A robot shows song words to small children on a tablet at the end of its arm, and this frame holds the tablet down and gives it a safe edge. The tablet measures 128 x 172 x 6.8 mm, with corners rounded by 3 mm and a screen area of 122 x 162 mm in its middle. It lies on a flat tray of 136 x 192 mm with corners rounded by 5 mm, whose outline the frame must follow; counted from the common centre, the tray's holes for 2.2 mm tapping screws from behind are at 56 mm across and 91 mm along. Fingers press the screen with 1 N, and the arm's motors feel every gram. Twenty are needed a year.

Frame and lip are one piece of sintered PA12, which is light and needs no mould. It is printed on edge so that it stays flat, then sanded and painted black.

The outside is 136 x 192 mm and 8.6 mm thick. A pocket of 129 x 173 mm, 7.4 mm deep, leaves the tablet 1 mm play in length and width, and 0.6 mm in depth. The remaining 1.2 mm is the lip, which overlaps the tablet by 2 mm at the sides and 3.5 mm at the ends. Its window is 124 x 165 mm, a little larger than the screen.

Sintered nylon needs that play, as it scatters by about 0.3% and at least 0.3 mm: the pocket can come out 0.5 mm short and 0.3 mm shallow. With only 0.4 mm play in length and none in depth, the tablet might then not go in, or the screws would press the lip on to its glass. The tablet can lie up to 0.8 mm off the middle, and the window can come out 0.2 mm short on each side. A window just as large as the screen would then cover an edge of it; this one leaves the screen free. The lip still overlaps the tablet by at least 1 mm. Four small pads of soft foam, 1 mm thick, behind the tablet's corners fill the 0.3 to 0.9 mm that is left in depth.

The long sides are only 3.5 mm wide. The ends are 9.5 mm, so the four screws sit there, in 1.7 mm holes 6 mm deep. Each keeps at least 3.6 mm of nylon on both sides and 2.6 mm in front, and nothing shows from the children's side. The screws are 9.5 mm long: 6 mm of tray lies under their heads, so they reach 3.5 mm into the frame. Screws of 6.5 mm would reach only 0.5 mm and couldn't hold it.

Corners are rounded by 5 mm and the front edge has a 1 mm chamfer. A shallow dimple marks the lower end.

The model, in CadQuery, shows neither pads nor screws:

```python
"""Tablet bezel."""

import cadquery as cq

TABLET_W = 136
TABLET_H = 192
WINDOW_W = 124  # the screen is 122 x 162
WINDOW_H = 165
BEZEL_T = 8.6  # leaves 0.6 behind the tablet, for foam pads
BEZEL_LIP = 1.2
PILOT = {2.2: 1.7, 2.9: 2.3}  # for thread-forming screws in nylon
BEZEL_SCREWS = (112, 182)
TABLET = (128, 172)
POCKET_PLAY = 1  # the pocket can come out 0.5 short


def make_unit(size, corner=2):
    """A boxed unit that stands on the back of the bezel."""
    return (
        cq.Workplane("XY", origin=(0, 0, -BEZEL_T))
        .box(*size, centered=(True, True, False))
        .edges("|Z")
        .fillet(corner)
    )


pocket = make_unit((TABLET[0] + POCKET_PLAY, TABLET[1] + POCKET_PLAY, BEZEL_T - BEZEL_LIP), corner=3)
window = cq.Workplane("XY").box(WINDOW_W, WINDOW_H, 4 * BEZEL_T)

bezel = (
    make_unit((TABLET_W, TABLET_H, BEZEL_T), corner=5)
    .faces(">Z")
    .edges()
    .chamfer(1)
    .cut(pocket)
    .cut(window)
)

# the dimple that marks the lower end
bezel = (
    bezel.faces(">Z")
    .workplane(origin=(0, -(TABLET_H + WINDOW_H) / 4, 0))
    .hole(10, 0.4)
)

bezel = (
    bezel.faces("<Z")
    .workplane(origin=(0, 0, -BEZEL_T))
    .rarray(*BEZEL_SCREWS, 2, 2)
    .hole(PILOT[2.2], 6)
)

result = bezel
```
